Fourteen magnets, 0.42 g each and 1.8 mm thick, line the inside of this ring in a drone motor that turns at 30,000 rpm; the ring holds them against centrifugal force and carries their flux from pole to pole. Heights from the motor's mounting face: the magnets' outer faces lie on a 26 mm circle from 6.2 to 13.2, an aluminium bell, 28 mm across, has a shoulder at 14.4 above a 26.04 mm spigot with a 1.8 mm wall, and a 28 mm skirt closes the lower end with a shoulder at 5.7 and a 25.96 mm spigot. The nearest fixed part is 15.5 mm from the axis. The yearly need is 4,000.

The ring must conduct flux, which rules out the aluminium of its neighbours. Mild steel does it and turns easily; blackening slows rust.

It is a plain ring, 26 mm inside, 28 mm outside and 8.7 mm high, so it fills the space between the two shoulders and runs flush with bell and skirt. The bell's spigot is 0.04 mm larger than the bore, which makes a press fit. The skirt's spigot is 0.04 mm smaller, which leaves room for adhesive.

At 30,000 rpm the ring's own mass causes 7,850 x 0.0135² x 3,142² = 14 MPa. The magnets add about 13 MPa, and the press fit roughly 120, taking the spigot as a plain tube. Together that is 147 MPa, below the steel's 235.

The 1 mm wall is thin for the flux and will run close to saturation. I accept some leakage, because a thicker wall adds mass at the rotor's largest radius.

The part in build123d (millimetres):

```python
"""Rotor ring."""

from build123d import *

BELL_D = 28
RING_BORE = 26
RING_Z = 5.7
RING_TOP = 14.4


def profile(corners, plane=Plane.XY):
    """A face from corners with radii."""
    with BuildSketch() as face:
        Polygon(*[c[:2] for c in corners], align=None)
        for x, y, radius in (c for c in corners if len(c) > 2 and c[2]):
            fillet(face.vertices().sort_by_distance((x, y, 0))[0], radius)
    flat = face.sketch.face()
    return plane * (flat if flat.normal_at().Z > 0 else -flat)


def box(x0, x1, y0, y1, radius=0):
    return [(x0, y0, radius), (x1, y0, radius), (x1, y1, radius), (x0, y1, radius)]


corners = box(RING_BORE / 2, BELL_D / 2, RING_Z, RING_TOP)

with BuildPart() as ring:
    revolve(profile(corners, Plane.XZ), Axis.Z)

result = ring.part
```
